The console on top of our stand needs a right-hand rib to carry the screen's frame above the deck. Datum: the deck's top, x = 0 over the column's middle, x to the rear, z up. The rib's inner face is 79 mm to the right of the middle, and the screws from the deck and the screen frame stand 83 mm to the right of it.

- The screen frame lies on a slope that falls 32 degrees to the rear, from (-96, 132) for 200 mm. Its M4 screws are 12 and 188 mm down the slope and reach 6 mm in, square to it.
- M4 screws come up through the deck at x = -68 and 22, and reach 8 mm in.
- A side shell on the outer face is held by M4 screws put in from inside, at (-90, 108), (-32, 55) and (50, 23).
- A bent 3 mm sheet closes the front, and a flat one the rear, square to the slope and 195 to 198 mm down it. Neither may need screws.

A sideways push of 43 N at the top is shared with a second rib. The front edge is seen and wiped. 150 a year.

Most of the work is holding neighbours in place, so the rib is a flat profile milled from 8 mm 6061-T6 plate and powder coated. Eight millimetres leaves 2 mm on either side of an M4 thread in its edge. Those threads are 10 mm deep at the foot and 8 mm deep under the screen frame.

The two sheets slide into grooves 3 mm deep and 3.6 mm wide in the inner face, and are trapped once both ribs stand. The front groove runs 1.7 mm behind the edge, so a rim of metal frames the sheet. The side shell's screws pass through 4.5 mm holes with shallow counterbores.

Half the push, 21.5 N at 132 mm, is 2.8 N m. Over the rib's half thickness of 4 mm the two foot screws share about 710 N, which M4 carries easily. The exposed front edges are rounded 1.5 mm for hands and wiping.

CAD program (CadQuery, mm):

```python
"""Right rib. Heights count from the floor, so the deck's top is at z = 1017; x is the brief's, and y runs to the right from the middle."""

from math import cos, radians, sin
import cadquery as cq

COVER_T, COVER_PLAY = 3, 0.3
DECK_Z = 995
DECK_T = 22
GROOVE = 3
DECK_TOP = DECK_Z + DECK_T
SLOPE = 32
CONSOLE_TOP = (-96, 1149)
CONSOLE_L = 200
NOSE_DEPTH = 32
KNEE = (-88, 1092)
CONSOLE_STEP = 2
RIB_Y = 79
RIB_T = 8
RIB_R = 12
RIB_EDGE_R = 1.5
CONSOLE_TIES, RIB_FEET, BEZEL_SCREWS = ((18, -17), (95, -32), (182, -15)), (-68, 22), (12, 188)
PITCH = {1.6: 0.35, 2.5: 0.45, 3: 0.5, 4: 0.7, 5: 0.8, 6: 1, 8: 1.25, 10: 1.5, 16: 2, 22: 1.5}
CLEAR = {1.6: 1.8, 2.5: 2.9, 3: 3.4, 4: 4.5, 5: 5.5, 6: 6.6, 8: 9}


def polar(r, angle, about=(0, 0)):
    return about[0] + r * cos(radians(angle)), about[1] + r * sin(radians(angle))


def outline(*corners):
    """A closed outline through corners (u, v) or (u, v, radius)."""
    points = [c[:2] for c in corners]
    sketch = cq.Sketch().polygon([*points, points[0]])
    for u, v, r in (c for c in corners if len(c) == 3):
        sketch = sketch.reset().vertices(cq.selectors.NearestToPointSelector((u, v, 0))).fillet(r)
    return sketch.reset()


def tap(places, m, depth):
    """A blind thread, with its core hole two pitches deeper."""
    core = round(m - PITCH[m] + 0.001, 1 if m > 3 else 2)
    thread = places.circle(m / 2).extrude(depth)
    return thread.union(places.circle(core / 2).extrude(depth + 2 * PITCH[m]))


def sloped(along, above=0):
    """x and z of a place on the console: along the screen from its top edge, and above it."""
    return polar(above, 90 - SLOPE, polar(along, -SLOPE, CONSOLE_TOP))


RIB_FRONT = (sloped(0), sloped(0, -NOSE_DEPTH), KNEE, (KNEE[0], DECK_TOP))
HEEL_L = (sloped(CONSOLE_L)[1] - DECK_TOP) / cos(radians(SLOPE))


def apron_corners(by, run_out):
    """A line so far behind the ribs' front edge, from the bezel down to the deck."""
    ways = [(cq.Vector(*b) - cq.Vector(*a)).normalized() for a, b in zip(RIB_FRONT, RIB_FRONT[1:])]
    corners = []
    for at, u, v, r in zip(RIB_FRONT, [ways[0], *ways], [*ways, ways[-1]], (0, RIB_R - by, RIB_R + by, 0)):
        p = cq.Vector(*at) + cq.Vector(0, 0, by).cross(u + v) * (1 / (1 + u.dot(v)))
        if r:
            corners.append((p.x, p.y, r))
        else:
            p = p + u * (run_out if corners else -run_out)
            corners.append((p.x, p.y))
    return corners


def apron_section(play, run_out):
    return outline(*apron_corners(CONSOLE_STEP - play, run_out), *apron_corners(CONSOLE_STEP + COVER_T + play, run_out)[::-1])


def make_right_rib():
    slope, middle = radians(SLOPE), RIB_Y + RIB_T / 2
    top, nose, knee, toe = RIB_FRONT
    near, far = CONSOLE_L - CONSOLE_STEP + COVER_PLAY, CONSOLE_L - CONSOLE_STEP - COVER_T - COVER_PLAY
    inner = cq.Workplane("XZ", origin=(0, RIB_Y, 0))

    profile = outline(top, (*nose, RIB_R), (*knee, RIB_R), toe, sloped(CONSOLE_L, -HEEL_L), sloped(CONSOLE_L))
    rib = inner.placeSketch(profile).extrude(-RIB_T)
    rib = rib.faces("<Y or >Y").edges().filter(lambda e: e.Center().x < knee[0] + 1).fillet(RIB_EDGE_R)

    rib = rib.cut(inner.placeSketch(apron_section(COVER_PLAY, 5)).extrude(-GROOVE))
    back = [sloped(near, 5), sloped(far, 5), sloped(far, -HEEL_L - 10), sloped(near, -HEEL_L - 10)]
    rib = rib.cut(inner.polyline(back).close().extrude(-GROOVE))

    rib = rib.pushPoints([sloped(*tie) for tie in CONSOLE_TIES]).cboreHole(CLEAR[4], 7.6, GROOVE)

    feet = cq.Workplane("XY", origin=(0, middle, DECK_TOP)).pushPoints([(x, 0) for x in RIB_FEET])
    screen = cq.Plane(
        origin=(CONSOLE_TOP[0], middle, CONSOLE_TOP[1]),
        xDir=(cos(slope), 0, -sin(slope)),
        normal=(-sin(slope), 0, -cos(slope)),
    )
    bezel = cq.Workplane(screen).pushPoints([(along, 0) for along in BEZEL_SCREWS])
    return rib.cut(tap(feet, 4, 10)).cut(tap(bezel, 4, 8))


result = make_right_rib()
```
